A lift carriage travels 90 mm, and two fork light barriers, 155 mm apart in height, must report its top and bottom positions. This part rides on the carriage's side and interrupts them. Heights are from the carriage's middle and depths from the lead screw's axis, toward the rear.

The carriage's flat side has two M3 threads at depth 7 mm, 20 mm above and below the middle; a fillet in front ends at 2 mm. Each fork's slot is 6 mm wide, opens at 13 mm depth and has its floor at 21 mm. The forks' leads, which the part also passes, come no further forward than that floor. The slot's middle is 0.5 mm outside the carriage's side. At the top of travel the upper fork's middle is 32.5 mm above the carriage's middle. Each of the 500 lifts built a year has one.

One strip can serve both forks if its length matches the travel. The forks are 155 mm apart and the carriage moves 90 mm, so 65 mm would just reach each fork's middle. The strip is 68 mm long and passes it by 1.5 mm at either end.

It runs from 2.5 to 18 mm in depth. That clears the carriage's fillet, enters the slots by 5 mm and stays 3 mm off their floors. At 1 mm thick, flat against the carriage, it runs in the slot's middle with 2.5 mm on each side.

Two 3.4 mm holes, 40 mm apart, hold it. Their 0.2 mm of play lets the tips stray by 0.2 x 34 / 20 = 0.34 mm, which the 3 mm gap absorbs, so no adjustment is needed. Stainless 304 is opaque, stiff when thin and needs no coating. It is laser-cut with 1 mm corners and tumbled.

The model, in FreeCAD:

```python
"""Flag, drawn lying flat: x is the depth from the lead screw's axis and y the height from the carriage's middle."""

import FreeCAD as App
import Part
from FreeCAD import Vector

FLAG_H, FLAG_T, FLAG_Y, FLAG_BOLT = 68, 1, (2.5, 18), (7, 20)  # its edge runs 3 clear of the forks' floors and leads
SIDES = (-1, 1)
CLEAR = {2.5: 2.9, 3: 3.4, 4: 4.5}


def box(x0, y0, x1, y1, h, r):
    """A plate of height h on the XY plane, its upright edges rounded by r."""
    plate = Part.makeBox(x1 - x0, y1 - y0, h, Vector(x0, y0, 0))
    upright = [e for e in plate.Edges if e.BoundBox.ZLength > h / 2]
    return plate.makeFillet(r, upright)


flag = box(FLAG_Y[0], -FLAG_H / 2, FLAG_Y[1], FLAG_H / 2, FLAG_T, 1)
for s in SIDES:
    flag = flag.cut(Part.makeCylinder(CLEAR[3] / 2, FLAG_T + 2, Vector(FLAG_BOLT[0], s * FLAG_BOLT[1], -1)))

result = flag
Part.show(result)
```
